Left flank of a tracked greenhouse rover, ten a year. Datum: x forward from mid-track, z up from the ground, depths from the plate's outer face.

- Gearmotor inside, 37 mm across, axis (106, 51), M3 holes on a 31 mm circle at 30, 90, 270, 330°; its 12 mm boss at (113, 51).
- Idler axle, M4, at (-117, 54), with 6 mm of adjustment. It is pulled forward by 68 N, 33 mm outboard.
- Four M4 suspension pivots: x -44.5, -1.5, 41.5, 84.5, z 42. A 3.8 mm pin, 18.9 mm from each, must stop at 102° and 78° from forward.
- Spring posts, 4.05 mm, pressed into the plate: x -79, -36, 7, 50, z 69.
- Cross-member screws, M3: x -71.5, -60.5, 14.5, 25.5, z 46.
- Top plate above, underside z 83; M3 at x -62, -23, -9, 63, 15 mm inboard.

Stay 25 mm above ground.

The idler's pull sets the thickness. It bends the rear horn by 68 x 34.5 = 2350 N·mm about a vertical line. At the front of the adjusting slot about 22.5 mm of the horn's height is left, which gives 70 MPa in 3 mm sheet. In 2 mm it would be about 155 MPa and far more flexible, and the track would run out of line.

So it is 3 mm 5052, laser-cut, bent once and anodised. The four post holes are cut at 3.8 mm and reamed to 4 mm after anodising, since a laser's hole is not true enough for a press fit of 0.05 mm. The top edge turns inward in a 21 mm flange with a 4 mm inside radius, which takes the top plate's screws and stiffens the web.

Each stop is a curved slot 4.5 mm wide, cut in the same pass as the pivot holes, so no separate stops are fitted. Its ends allow for the pin's play, which keeps the swing at 24°. The front ends in a 20 mm radius round the motor's face; its lowest point is 31 mm above ground. One spare 3.4 mm hole lies above the idler.

The model, in build123d:

```python
"""Left side plate."""

from math import atan2, cos, degrees, dist, radians, sin
from build123d import *

RIGHT, LEFT = SIDES = (-1, 1)  # the sign of y; sizes across the rover count from its middle
CLEAR_M3 = 3.4
CLEAR_M4 = 4.3
KNUCKLE = 3.5
CLEAT = 1
SHEET = 2
WHEEL_D = 37
WHEEL_PITCH = 43
WHEEL_Z = CLEAT + KNUCKLE + WHEEL_D / 2
WHEEL_XS = [(k - 1.5) * WHEEL_PITCH for k in range(4)]
IDLER = (-117, 54)
IDLER_SLOT = 6  # tensions the track
SPROCKET = (113, 51)
MOTOR_PCD = 31
SHAFT_OFFSET = 7
BOSS_D = 12
MOTOR = (SPROCKET[0] - SHAFT_OFFSET, SPROCKET[1])
MOTOR_HOLES = [(MOTOR_PCD / 2 * cos(radians(a)), MOTOR_PCD / 2 * sin(radians(a))) for a in (30, 90, 270, 330)]  # four of its six: the shaft lies between two holes
SIDE_Y, TOP_Z, BEND_R = 74, 85, 2
SIDE_SHEET, SIDE_BEND_R = 3, 4  # the side plates bear the track's pull at stall on their overhung ends
SIDE_BOTTOM, HORN_TOP, HORN_END, NOSE_R = 35, 74, -126, 20
FLANGE_REAR, FLANGE_FRONT, FLANGE_WIDTH = -74, 82, 21
SPARE_HOLE = (-105, 68)
FRAME_SCREW_Y, FRAME_SCREW_XS = 59, (-62, 63)
CROSS_XS = (-66, 20)
CROSS_SCREW_Z = 46
CROSS_SCREW_PITCH = 11
PIVOT = (20, 19)
TIP, ANCHOR = (16, 37.5), (-14.5, 46)
CRANK_SWING = 24
POST_D = 4
STOP_D, STOP_SLOT = 3.8, 4.5
ARM_PIVOT = (-16, 129)
BRACKET_SCREW_XS = (ARM_PIVOT[0] - 7, ARM_PIVOT[0] + 7)


def bearing_to(a, b):
    return degrees(atan2(b[1] - a[1], b[0] - a[0]))


def from_wheel(x, offset):
    return x + offset[0], WHEEL_Z + offset[1]


def side_plate_web():
    """The upright face of a side plate, in x and z, as far as the start of its bend."""
    top = TOP_Z - SHEET - SIDE_SHEET - SIDE_BEND_R
    with BuildSketch() as web:
        Polygon((HORN_END, IDLER[1] - 8), (-100, IDLER[1] - 8), (-82, SIDE_BOTTOM), (MOTOR[0], SIDE_BOTTOM), (MOTOR[0], MOTOR[1] + NOSE_R), (FLANGE_FRONT, MOTOR[1] + NOSE_R),
                (FLANGE_FRONT, top), (FLANGE_REAR, top), (FLANGE_REAR, HORN_TOP), (-113, HORN_TOP), (HORN_END, IDLER[1] + 6), align=None)
        fillet([v for v in web.vertices() if v.X < FLANGE_REAR - 1], 6)
        fillet([v for v in web.vertices() if FLANGE_REAR - 1 < v.X < FLANGE_FRONT + 1 and v.Y < top - 1], 1)
        with Locations(MOTOR):
            Circle(NOSE_R)
        with Locations(SPROCKET):
            Circle(BOSS_D / 2 + 0.1, mode=Mode.SUBTRACT)
        with Locations(IDLER):
            SlotCenterToCenter(IDLER_SLOT, CLEAR_M4, mode=Mode.SUBTRACT)
        with Locations(SPARE_HOLE, *[(MOTOR[0] + u, MOTOR[1] + v) for u, v in MOTOR_HOLES], *CROSS_SCREWS):
            Circle(CLEAR_M3 / 2, mode=Mode.SUBTRACT)
        swing_r, start = dist(PIVOT, TIP), bearing_to(PIVOT, TIP)
        lost = degrees((STOP_SLOT - STOP_D) / 2 / swing_r)
        for x in WHEEL_XS:
            with Locations(from_wheel(x, PIVOT)):
                Circle(CLEAR_M4 / 2, mode=Mode.SUBTRACT)
                SlotArc(Edge.make_circle(swing_r, start_angle=start - CRANK_SWING + lost, end_angle=start - lost), STOP_SLOT, mode=Mode.SUBTRACT)
            with Locations(from_wheel(x, ANCHOR)):
                Circle(POST_D / 2, mode=Mode.SUBTRACT)
    return web.sketch


def bend_section(corner, turn, thick=SHEET, radius=BEND_R):
    """A quarter ring of bent sheet about corner, from the direction turn onward."""
    with BuildSketch() as section:
        with Locations(corner):
            Circle(radius + thick)
            Circle(radius, mode=Mode.SUBTRACT)
            Rectangle(10, 10, rotation=turn, align=(Align.MIN, Align.MIN), mode=Mode.INTERSECT)
    return section.sketch


CROSS_SCREWS = [(x + side * CROSS_SCREW_PITCH / 2, CROSS_SCREW_Z) for x in CROSS_XS for side in SIDES]


def make_right_side_plate():
    """Its outer face is at y = 0."""
    top, bend = TOP_Z - SHEET, SIDE_BEND_R + SIDE_SHEET
    with BuildPart() as plate:
        with BuildSketch(Plane.XZ):
            add(side_plate_web())
        extrude(amount=-SIDE_SHEET)
        with BuildSketch(Plane.YZ.offset(FLANGE_REAR)):
            add(bend_section((bend, top - bend), 90, SIDE_SHEET, SIDE_BEND_R))
            with Locations((bend, top)):
                Rectangle(FLANGE_WIDTH - bend, SIDE_SHEET, align=(Align.MIN, Align.MAX))
        extrude(amount=FLANGE_FRONT - FLANGE_REAR)
        with Locations(*[(x, SIDE_Y - FRAME_SCREW_Y, top) for x in (*FRAME_SCREW_XS, *BRACKET_SCREW_XS)]):
            Hole(CLEAR_M3 / 2, SIDE_SHEET)
    return plate.part


with BuildPart() as plate:
    add(mirror(make_right_side_plate(), Plane.XZ, mode=Mode.PRIVATE))

result = plate.part
```
